An arm's lower limb is raised by two links, one on each side. Each link pulls on a pin that stands out from the limb's side plate. That pin is the part wanted. Heights are from the plate's outer face.

- The plate is 5 mm thick, with a reamed 8 mm hole and three M4 threads on a 9 mm radius round it. It can be reached from outside only.
- The link is 5 mm thick with a reamed 8 mm eye, and lies from 8 to 13 mm out.
- The link pulls with up to 935 N, across the pin, and swings slowly through more than a third of a turn.
- It must not come off, but has to be removable.
- No greasing. Four a year.

The link pulls 10.5 mm outside the plate's face, and the hole holds the pin about 2.4 mm inside it, so the pin faces 935 N and a moment of 12.1 N m. I separate the two. An 8 mm spigot in the reamed hole takes the pull, and a 28 mm flange with three M4 screws takes the moment, at about 390 N for the worst screw.

C360 brass turns easily and can swing slowly in an aluminium eye without grease. The journal is 7.95 mm in diameter and 5.4 mm long, so the link has 0.2 mm of play on each side. At its root, 935 × 2.7 / 42 gives 60 MPa, with the end thread counted.

The flange is 7.8 mm high, which carries the link at its distance from the plate. The screw heads sink into counterbores over a 3.5 mm floor, clear of the swinging link. An M5 thread in the journal's end takes a screw and washer that keep the link on. This screw and the three M4 go in with medium thread locker, so that they stay tight and can still be undone.

CAD program (FreeCAD, mm):

```python
"""Shoulder bush."""

import math
import FreeCAD as App
import Part
from FreeCAD import Vector

PILOT_PLAY, SHAFT_PLAY = 0.05, 0.02
GAP = 32
RUNNER_T = 5
LINK_Y = 29
LINK_T = 5
LINK_PIN_D = 8
LINK_PLAY = 0.2
CRANK_SPIGOT = 8
CRANK_FLANGE_D = 28
CRANK_BOLT_R = 9
CRANK_FLOOR = 3.5
THREAD_PITCH = {3: 0.5, 4: 0.7, 5: 0.8, 6: 1, 8: 1.25}
CLEARANCE = {3: 3.4, 4: 4.5, 5: 5.5, 6: 6.6, 8: 9}


def polar(r, angle):
    return Vector(r * math.cos(math.radians(angle)), r * math.sin(math.radians(angle)), 0)


def circle_of(r, count, start=0):
    return [polar(r, start + 360 * k / count) for k in range(count)]


def half_section(corners):
    """The (r, z) outline of a turned piece; a third number chamfers that corner."""
    points = []
    for before, corner, after in zip(corners[-1:] + corners[:-1], corners, corners[1:] + corners[:1]):
        here = Vector(corner[0], 0, corner[1])
        if len(corner) > 2:
            for next_to in (before, after):
                along = Vector(next_to[0], 0, next_to[1]) - here
                along.normalize()
                points.append(here + along * corner[2])
        else:
            points.append(here)
    return Part.Face(Part.makePolygon(points + points[:1]))


def bore(d, depth, at):
    return Part.makeCylinder(d / 2, depth, at, Vector(0, 0, -1))


def tapped(size, depth, at):
    """A blind thread, drilled two and a half pitches deeper."""
    return [
        bore(size, depth, at),
        bore(size - THREAD_PITCH[size], depth + 2.5 * THREAD_PITCH[size], at),
    ]


CRANK_BOLTS = circle_of(CRANK_BOLT_R, 3)
SHOULDER_Y_OUT = GAP / 2 + RUNNER_T
LINK_OUT = LINK_Y + LINK_T


def crank_pin(face, depth, collar_d, bore_d):
    """A spigot for a reamed hole, a collar that stands on the face, and the link's journal."""
    spigot, r = (CRANK_SPIGOT - SHAFT_PLAY) / 2, (LINK_PIN_D - PILOT_PLAY) / 2
    foot, collar, top = 0.2 - depth, LINK_Y - LINK_PLAY - face, LINK_OUT + LINK_PLAY - face
    return half_section([
        (bore_d / 2, foot),
        (spigot, foot, 0.4),
        (spigot, 0),
        (collar_d / 2, 0, 0.3),
        (collar_d / 2, collar, 0.3),
        (r, collar),
        (r, top, 0.3),
        (bore_d / 2, top),
    ])


def make_shoulder_bush():
    """Its spigot takes the link's pull, 935 N at the peak, and three screws in its flange take the moment"""
    profile = crank_pin(SHOULDER_Y_OUT, RUNNER_T, CRANK_FLANGE_D, 0)
    bush = profile.revolve(Vector(0, 0, 0), Vector(0, 0, 1), 360)
    for hole in tapped(5, 10.5, Vector(0, 0, LINK_OUT + LINK_PLAY - SHOULDER_Y_OUT)):
        bush = bush.cut(hole)
    collar = LINK_Y - LINK_PLAY - SHOULDER_Y_OUT
    for bolt in CRANK_BOLTS:
        at = bolt + Vector(0, 0, collar)
        bush = bush.cut(bore(7.5, collar - CRANK_FLOOR, at))
        bush = bush.cut(bore(CLEARANCE[4], LINK_Y - SHOULDER_Y_OUT, at))
    return bush.removeSplitter()


result = make_shoulder_bush()
Part.show(result)
```
